We want a lid for the service opening in each side of a grapple's frame. Behind it are a hydraulic cylinder, its valve and two hoses. The lid keeps rubble out and comes off when a fitter needs to get in. It carries no load, but it will be knocked, and a rental yard will want to replace it cheaply.

From the opening's centre: the hole in the plate is a cross, made of a 142 × 52 and a 106 × 92 rectangle. M8 weld nuts sit behind the plate at x = ±65, y = ±40. The screws have washers of 24 diameter. A jaw lug sweeps past 16 mm outside the plate, near the ends of the frame, so keep the whole thing flat. Quantity: 600 a year.

Nothing rests on this lid, and it has to be cheap to replace. So it is a flat sheet of 2 mm S235, laser-cut, deburred and painted, with no bends and no tooling.

The washers set its size. They reach 12 from each screw, so the edge runs 13 outside the screws, which makes 156 × 106. That overlaps the opening by 7 all round. The corners have a radius of 10, so they don't catch.

The four holes are 9 for M8 screws. Weld nuts shift a little as they are welded, and the spare millimetre takes that up. Sheet, washer and screw head together stand 12 above the plate, inside the 16 available. A hard blow will dent 2 mm sheet; I accept that, since a new one is four screws away.

The model, in build123d:

```python
"""Side cover."""

from build123d import *

def corners(length, width):
    return [(sx * length / 2, sy * width / 2) for sx, sy in ((-1, -1), (1, -1), (1, 1), (-1, 1))]


COVER_SCREWS = (130, 80)
COVER_RIM = 13
COVER_T = 2
COVER_HOLE = 9

with BuildPart() as part:
    with BuildSketch():
        RectangleRounded(*(size + 2 * COVER_RIM for size in COVER_SCREWS), COVER_RIM - 3)
        with Locations(corners(*COVER_SCREWS)):
            Circle(COVER_HOLE / 2, mode=Mode.SUBTRACT)
    extrude(amount=COVER_T)

result = part.part
```
